Two 6004 ball bearings sit in one 41.98 mm bore of a drone motor's base, with 14 mm between their facing sides. I need the piece that keeps their outer rings apart.

It may touch only the outer rings, whose side faces run from about 37 to 42 mm in diameter. A second spacer, 25 mm outside and also 14 mm long, keeps the inner rings apart and turns with the shaft in the same gap. The rotor pulls upward with up to 465 N, and all of that may pass from the lower outer ring to the upper one through this piece. It stands still, sealed between the bearings. Both ends must be flat and parallel. Each aircraft has four motors: 80,000 pieces a year.

A short tube, 41 mm outside and 37 mm inside, meets both outer rings and stays 6 mm clear of the turning spacer, or 5 mm on one side if it lies against the bore and the turning spacer, which has half a millimetre a side of play on the shaft, lies the other way. Its length is the 14 mm gap.

The load is small: 465 N on 245 mm2 is 1.9 MPa. The 2 mm wall is therefore set by the width of the ring faces, not by strength, and 6061-T6 keeps it light. The outside is about half a millimetre a side smaller than the bore, so it drops in without pressing and needs no fine diameter.

Only the length matters, and it must match the turning spacer's within 0.02 mm: a larger difference would push the inner rings along against the outer ones and load the balls all the time. I start from drawn tube, face one end and part off the other in the lathe. Parting leaves a burr and a slightly dished end, so the lathe's second spindle takes the piece and faces that end to length as well. The edges of both ends are deburred, so that no chip gets into a bearing.

The part in CadQuery (millimetres):

```python
"""Bearing spacer."""

import cadquery as cq

BEARING_GAP = 14

SPACER_D = 41
SPACER_WALL = 2

result = (
    cq.Workplane("XY")
    .circle(SPACER_D / 2)
    .circle(SPACER_D / 2 - SPACER_WALL)
    .extrude(BEARING_GAP)
)
```
